A round horn goes in the bag with a micro servo, for users whose push rods may come from any of four sides.

- Output spline: 20 teeth with right-angled grooves between them, 4.85 mm over the tips and 4.2 at the roots, over the top 2.7 mm, with the tip chamfered by 0.45. The user pushes the horn on by hand, and it should have no play.
- It is held by an M2.5 x 4 screw with a 4.5 mm head, into a thread 3.8 deep from the spline's tip.
- Wire links of up to 0.9 mm hook in at radii between about 7.5 and 10.5 mm, with some choice of angle on each side.
- Torque up to 0.177 N·m.
- 500,000 a year, at pennies each.

Pennies each and a push fit on fine teeth suggest a one-shot moulding in acetal, which is springy enough to grip and slippery against wire links.

The splined socket is 2.7 deep, to use the teeth's whole length, and 0.04 tight, so there is no play. A chamfered mouth helps the user find the teeth. The 6.8 mm hub leaves about 0.9 of wall round them. Under the screw's recessed head is 1.0 mm of plastic, so 3 mm of screw reaches the thread.

The plate is 24 mm across and 1.5 thick. Its 18 holes, 1.0 mm each, stand in threes at 20° steps: rows at 8 and 10.2 mm on two opposite sides, and one at 9.4 on the other two. The worst link load is 177 / 8 = 22 N, or 16 MPa under a 0.9 mm wire.

Four ejector pads sit between the groups, sunk 0.05 so their marks stay below the face.

CAD program (CadQuery, mm):

```python
"""Disc horn."""

import math
import cadquery as cq

LEAD_IN, BREAK = 0.2, 0.1  # chamfers
PLASTIC_PRESS = 0.04
SPLINE_D, SPLINE_ROOT_D, SPLINE_TEETH = 4.85, 4.2, 20
SPLINE_CHAMFER = 0.45
HUB_D, HUB_H, ARM_T, HORN_SOCKET, HORN_DRAFT = 6.8, 4.4, 1.5, 2.7, 1
HORN_SCREW_HOLE, HORN_HEAD_D, HORN_HEAD_DEEP = 2.7, 4.8, 0.7
ARM_HOLE_D = 1.0
DISC_D, DISC_ROWS, DISC_SIDE_R, DISC_STEP = 24.0, (8.0, 10.2), 9.4, 20
EJECTOR_D, EJECTOR_R, EJECTOR_DEEP = 4.0, 7.6, 0.05


def polar(r, degrees):
    return r * math.cos(math.radians(degrees)), r * math.sin(math.radians(degrees))


def serrated(tip_d, root_d, height):
    """The spline: right-angled grooves round a cylinder, with a tooth on +X."""
    groove = (
        cq.Workplane("XY")
        .polyline([(0, 0), (SPLINE_CHAMFER, -SPLINE_CHAMFER), (SPLINE_CHAMFER, SPLINE_CHAMFER)])
        .close()
        .extrude(height)
        .val()
    )
    grooves = (
        cq.Workplane("XY")
        .polarArray(root_d / 2, 180 / SPLINE_TEETH, 360, SPLINE_TEETH)
        .eachpoint(lambda loc: groove.moved(loc))
    )
    return cq.Workplane("XY").circle(tip_d / 2).extrude(height).cut(grooves)


def horn(plate, marks=()):
    """A plate with a splined hub, socket up; marks are the places of its ejector pads."""
    piece = plate
    if marks:
        pads = cq.Workplane("XY", origin=(0, 0, ARM_T)).pushPoints(marks).circle(EJECTOR_D / 2).extrude(-EJECTOR_DEEP)
        piece = piece.cut(pads)
    hub = cq.Workplane("XY").circle(HUB_D / 2).extrude(HUB_H, taper=HORN_DRAFT)
    socket = serrated(SPLINE_D - PLASTIC_PRESS, SPLINE_ROOT_D - PLASTIC_PRESS, HORN_SOCKET)
    lead_in = cq.Solid.makeCone(
        SPLINE_ROOT_D / 2 - BREAK, SPLINE_D / 2 + BREAK, 2 * LEAD_IN, pnt=cq.Vector(0, 0, HUB_H - 2 * LEAD_IN)
    )
    return (
        piece.union(hub)
        .cut(socket.translate((0, 0, HUB_H - HORN_SOCKET)))
        .cut(cq.Workplane(obj=lead_in))
        .faces("<Z")
        .workplane(origin=(0, 0, 0))
        .cboreHole(HORN_SCREW_HOLE, HORN_HEAD_D, HORN_HEAD_DEEP)
    )


rows = [(r, 90) for r in DISC_ROWS] + [(DISC_SIDE_R, 0)]
plate = (
    cq.Workplane("XY")
    .circle(DISC_D / 2)
    .pushPoints([polar(r, middle + half + k * DISC_STEP) for r, middle in rows for half in (0, 180) for k in (-1, 0, 1)])
    .circle(ARM_HOLE_D / 2)
    .extrude(ARM_T)
)

result = horn(plate, [polar(EJECTOR_R, 45 + 90 * k) for k in range(4)])
```
